This plate covers the camera in a robot hand's palm and carries the upper pivot of the thumb; 40 are needed a year. Take the lens axis on the palm's face as datum, with x toward the thumb and z toward the fingers. The camera board lies flush in that face; its body, 8.5 mm square, rises 3 mm and its 7.3 mm barrel 4.5 mm. Behind the board's lowest 6 mm the palm is hollowed, 21 mm wide, for the ribbon socket. The palm offers a 2 mm dowel at x −25.2, z −5, standing 3.6 mm out, and pilot holes for 2.2 mm screws at (−14.3, −13.2) and (17.3, −17). The thumb's carrier turns about an axis parallel to z, at x 5.6 and 17 mm out from the face; its top is at z −14.5, and a 2 mm steel pin must be held above it. At motor stall the tendon pulls that pin toward the palm with about 37 N. Finger knuckles limit the height to z 12 in the middle, z 4 at x 20 and z 6 at x −22.

Two jobs meet here: a clean window for the lens and a firm pivot. One PETG piece, printed on its back, does both.

The plate is 5.5 mm thick, so the lens barrel ends 1 mm behind its face, safe from objects in the grip. The 8.6 mm opening flares outward to keep clear of the view. The arched top follows the room under the knuckles.

A 4 mm lug reaches out over the thumb's carrier with 0.3 mm of play. It narrows from about 16 mm at its root to 7.4 mm round the pin. The root is only a 2 mm strip below the lens, which lies on the camera board. The pull points mostly back at the palm and presses that strip onto the board just where the palm is hollow behind it, so this place needs a load test, after which the camera must still work. The pin's hole is reamed to 1.98 mm to grip.

A 2.05 mm dowel hole locates the plate. Its two screws sit sunk in thin legs below the arch, clear of the lens.

CAD program (OpenSCAD, mm):

```openscad
/*
Camera plate. The arched plate over the camera. Its lug carries the thumb carrier's upper pivot.

Origin on the hand's wrist axis; x toward the thumb, y out of the hand's back, z toward the fingers.
The brief's datum, the lens axis on the palm's face, lies at x 9.7, y -21, z 90, and the plate stands out toward -y.
*/

$fn = 96;

TIGHT = 1.98;
RUNNING = 2.05;
PLAY = 0.3;
PASSAGE = 2.4;
HEAD_ROOM = 4.8;
COVER_Y = -21;
LENS_AT = [9.7, 90];
LENS_D = 8.6;
CAMERA_Y = -20;
PLATE_Y = -26.5;
PLATE_DOWEL = [-15.5, 85];
PLATE_SCREWS = [[-4.6, 76.8], [27, 73]];  // the screws are sunk in two recessed legs
PLATE = [[-20, 87.5], [-20.3, 80], [-16, 75.5], [-8.5, 75.5], [-3, 80], [35, 80.5], [35.8, 85], [34, 89.3], [10.2, 101.5]];
PLATE_RADII = [3, 3, 3, 3, 3, 3, 3, 3, 20];
PLATE_CHAMFER = 0.5;
PLATE_LEGS = [
    [[22.5, 81], [23, 71.2], [27, 69.3], [32.4, 70.6], [32.6, 81]],
    [[-9, 83], [-9, 73.7], [-1.2, 73.7], [-1.2, 83]]
];
CARRIER_AT = [15.3, -38];
CARRIER_TOP = 75.5;
LUG_T = 4;

x = LENS_AT[0];
z = LENS_AT[1];
low = CARRIER_TOP + PLAY;
eps = 0.01;

function unit(v) = v / norm(v);

// The arc at corner b of a counterclockwise outline, moved inward by inset.
function corner(a, b, c, r, inset) =
    let (
        u = unit(b - a),
        v = unit(c - b),
        turn = atan2(cross(u, v), u * v),
        side = sign(turn),
        start = atan2(u[1], u[0]) - 90,
        centre = b - u * r * tan(abs(turn) / 2) + side * r * [-u[1], u[0]],
        steps = ceil($fn * abs(turn) / 360)
    )
    [for (i = [0 : steps])
        let (angle = start + turn * i / steps)
        centre + (side * r - inset) * [cos(angle), sin(angle)]];

function rounded(points, radii, inset = 0) =
    let (n = len(points))
    [for (i = [0 : n - 1])
        each corner(points[(i + n - 1) % n], points[i], points[(i + 1) % n], radii[i], inset)];

// A profile in x, z, or a tool along z, turned to run toward -y from the given y.
module outward(y) {
    translate([0, y, 0]) rotate([90, 0, 0]) children();
}

// The arch, with its outer face chamfered.
module arch(thickness, chamfer) {
    outer = rounded(PLATE, PLATE_RADII);
    inner = rounded(PLATE, PLATE_RADII, chamfer);
    n = len(outer);
    polyhedron(
        points = concat(
            [for (p = outer) [p[0], p[1], 0]],
            [for (p = outer) [p[0], p[1], thickness - chamfer]],
            [for (p = inner) [p[0], p[1], thickness]]
        ),
        faces = concat(
            [[for (i = [0 : n - 1]) i]],
            [for (k = [0, n], i = [0 : n - 1])
                let (j = (i + 1) % n)
                each [[k + j, k + i, k + n + i], [k + j, k + n + i, k + n + j]]],
            [[for (i = [n - 1 : -1 : 0]) 2 * n + i]]
        ),
        convexity = 4
    );
}

module lug() {
    translate([0, 0, low]) linear_extrude(LUG_T) {
        polygon([
            [CARRIER_AT[0] - 10, COVER_Y - 1],
            [CARRIER_AT[0] - 3.4, CARRIER_AT[1] - 1],
            [CARRIER_AT[0] + 3.4, CARRIER_AT[1] - 1],
            [CARRIER_AT[0] + 7, COVER_Y - 1]
        ]);
        translate(CARRIER_AT) circle(3.7);
    }
}

// A bore up from z = 0, with a lead-in at its mouth.
module bore(d, depth, size = 0.3) {
    translate([0, 0, -eps]) {
        cylinder(h = depth + eps, d = d);
        cylinder(h = 2 * size + eps, r1 = d / 2 + size + eps, r2 = d / 2 - size);
    }
}

module screw_way() {
    cylinder(h = 14, d = HEAD_ROOM);
    translate([0, 0, -9]) cylinder(h = 9 + eps, d = PASSAGE);
}

difference() {
    union() {
        outward(COVER_Y) {
            arch(COVER_Y - PLATE_Y, PLATE_CHAMFER);
            for (leg = PLATE_LEGS)
                linear_extrude(3.5) offset(r = 1.5) offset(delta = -1.5) polygon(leg);
            linear_extrude(2) polygon([
                [x - 12, low], [x + 12, low], [x + 12, z + 5],
                [x + 8, z + 9], [x - 8, z + 9], [x - 12, z + 5]
            ]);
        }
        lug();
    }

    // camera and lens
    translate([x - 4.6, CAMERA_Y - 4.3, z - 4.6]) cube([9.2, 4.3, 9.2]);
    outward(CAMERA_Y) translate(LENS_AT) cylinder(h = 10, d = LENS_D);
    translate([x, PLATE_Y - eps, z]) rotate([-90, 0, 0])
        cylinder(h = 0.8 + eps, r1 = LENS_D / 2 + 0.6 + eps, r2 = LENS_D / 2 - 0.2);

    for (at = PLATE_SCREWS)
        outward(COVER_Y - 1.7) translate(at) screw_way();

    // dowel and carrier pivot
    outward(COVER_Y) translate(PLATE_DOWEL) bore(RUNNING, 4);
    translate([CARRIER_AT[0], CARRIER_AT[1], low + LUG_T]) rotate([180, 0, 0])
        bore(TIGHT, LUG_T + eps);
}
```
